On the right leg of a powered child's brace, this part links the inner end of the knee pivot to the shank's upright and carries the pin that ends the knee's travel; ten are needed a year. Positions are from the knee axis, rearward and down, and depths inward from the thigh bracket's inner face: a 10 x 19 x 5 mm ball bearing starts at depth 1 mm, a 30 mm retaining disc turns past at depth 7.5 mm, and the bracket fills everything outward of the datum to a radius of 31.5 mm, but for the curved slot in which the pin runs. The 19 x 5 mm upright, centred 10.5 mm rearward, starts 37 mm down with its inner face at depth 2 mm and is clamped from outside by M4 screws at 47.5 and 58.5 mm down, into a 21 x 10 mm nut plate seated at depth 5.5 mm. The 5 x 12 mm hardened pin stands 6.3 mm rearward and 23.7 mm down, reaches 5.5 mm into the slot, and takes 690 N sideways.

The part has to be thin beside the moving bracket and deep where it holds the upright. I mill it from 7075-T6, which suits a pressed pin and a pressed bearing in thin sections.

The hub is 6 mm thick, from depth 1 to 7 mm, so it clears the bracket by 1 mm and the retaining disc by 0.5 mm. The bearing seat is 18.99 mm for a light press, with a 1 mm lip behind the outer ring and 4.5 mm of wall round it.

Below 32.5 mm the part thickens outward, 1 mm clear of the bracket's 31.5 mm radius. A channel 19.3 mm wide takes the upright. Its flanks end 0.3 mm below the upright's outer face, so the outside clamp presses on the bar and not on them.

A recess 1.5 mm deep in the back keeps the nut plate from turning and leaves 3.5 mm of metal under the bar. The pin is pressed 5.5 mm deep into a 4.98 mm hole.

CAD program (CadQuery, mm):

```python
"""Right inner cheek, drawn as the left one and then mirrored.

X runs rearward and Y up from the knee axis. In the finished part Z runs inward, and the thigh bracket's inner face lies at Z = 6; in the left one it lies at Z = -6.
"""

from math import acos, atan2, cos, degrees, hypot, radians, sin, sqrt
import cadquery as cq

CLEAR = {2.5: 2.9, 3: 3.4, 4: 4.5, 5: 5.5}
LEAD_IN = 0.4
HUB_T = 6
SOCKET_W = 25
SOCKET_T = 8
DOWEL_D = 5
DOWEL_PRESS = 0.02
STOP_R = 24.5
STOP_ANGLE = -75
BEARING_D = 19
BEARING_W = 5
LIP_D = 16.5
PIVOT_GAP = 1
SEAT_PRESS = 0.01  # M7, for the bearing's outer ring
SEAT_D = BEARING_D - SEAT_PRESS
SHANK_X, SHANK_SOCKET_END = 10.5, -65
WEB_Y = -32.5
NOTCH_R = 4.5
SHANK_SCREWS = (-47.5, -58.5)
INNER_HUB_R, INNER_BACK = 14, -13
NUT_PLATE_W = 10
NUT_PLATE_SUNK = 1.5
NUT_PLATE_PLAY = 0.5
BAR_W = 19
BAR_T = 5
BAR_PLAY = 0.3
SHANK_BAR = (37, 240)
BAR_FACE = BAR_T - SOCKET_T


def polar(radius, angle, centre=(0, 0)):
    return (centre[0] + radius * cos(radians(angle)), centre[1] + radius * sin(radians(angle)))


def level(z):
    return cq.Workplane("XY", origin=(0, 0, z))


SOCKET_FRONT, SOCKET_REAR = SHANK_X - SOCKET_W / 2, SHANK_X + SOCKET_W / 2
STOP_PIN = polar(STOP_R, STOP_ANGLE)


def channel(x, y, way):
    """The seat of an upright, which ends at y and runs out toward way; its corners take the cutter's radius."""
    return (
        level(-SOCKET_T)
        .moveTo(x, y + way * 39 / 2)
        .rect(BAR_W + BAR_PLAY, 41)
        .extrude(BAR_T)
        .edges("|Z")
        .edges("<Y" if way > 0 else ">Y")
        .fillet(2.2)
    )


def tangent_point(radius, point, way):
    return polar(radius, degrees(atan2(point[1], point[0]) + way * acos(radius / hypot(*point))))


def inner_cheek_blank():
    front = (SOCKET_FRONT, -sqrt(INNER_HUB_R ** 2 - SOCKET_FRONT ** 2))
    rear_end = (SOCKET_REAR, WEB_Y)
    rear = tangent_point(INNER_HUB_R, rear_end, 1)
    top = BAR_FACE - BAR_PLAY
    blank = (
        level(INNER_BACK)
        .moveTo(*rear)
        .threePointArc((0, INNER_HUB_R), front)
        .lineTo(SOCKET_FRONT, SHANK_SOCKET_END)
        .lineTo(SOCKET_REAR, SHANK_SOCKET_END)
        .lineTo(*rear_end)
        .close()
        .extrude(top - INNER_BACK)
    )
    for corner, radius in ((front, NOTCH_R + 1), (rear_end, 8), ((SOCKET_FRONT, SHANK_SOCKET_END), 1.5), ((SOCKET_REAR, SHANK_SOCKET_END), 1.5)):
        middle = (*corner, (top + INNER_BACK) / 2)
        blank = blank.edges("|Z").edges(cq.selectors.NearestToPointSelector(middle)).fillet(radius)
    return blank


SHANK_HOLES = [(SHANK_X, y) for y in SHANK_SCREWS]


def make_left_inner_cheek():
    seat_z = -HUB_T - PIVOT_GAP
    return (
        inner_cheek_blank()
        .copyWorkplane(level(seat_z))
        .moveTo(0, WEB_Y + 30)
        .rect(80, 60)
        .cutBlind(BAR_T)
        .cut(channel(SHANK_X, -SHANK_BAR[0], -1))
        # nut plate pocket
        .copyWorkplane(level(INNER_BACK))
        .pushPoints([(SHANK_X, sum(SHANK_SCREWS) / 2)])
        .slot2D(SHANK_SCREWS[0] - SHANK_SCREWS[1] + NUT_PLATE_W + NUT_PLATE_PLAY, NUT_PLATE_W + NUT_PLATE_PLAY, 90)
        .cutBlind(NUT_PLATE_SUNK)
        # bearing seat, with the chamfer at its mouth
        .copyWorkplane(level(seat_z))
        .pushPoints([(0, 0)])
        .cboreHole(LIP_D, SEAT_D, BEARING_W)
        .edges("%CIRCLE")
        .edges(cq.selectors.NearestToPointSelector((0, 0, seat_z)))
        .chamfer(LEAD_IN)
        # screws and stop pin
        .copyWorkplane(level(0))
        .pushPoints(SHANK_HOLES)
        .hole(CLEAR[4])
        .copyWorkplane(level(0))
        .pushPoints([STOP_PIN])
        .hole(DOWEL_D - DOWEL_PRESS)
    )


left = make_left_inner_cheek()

result = left.mirror("XY")
```
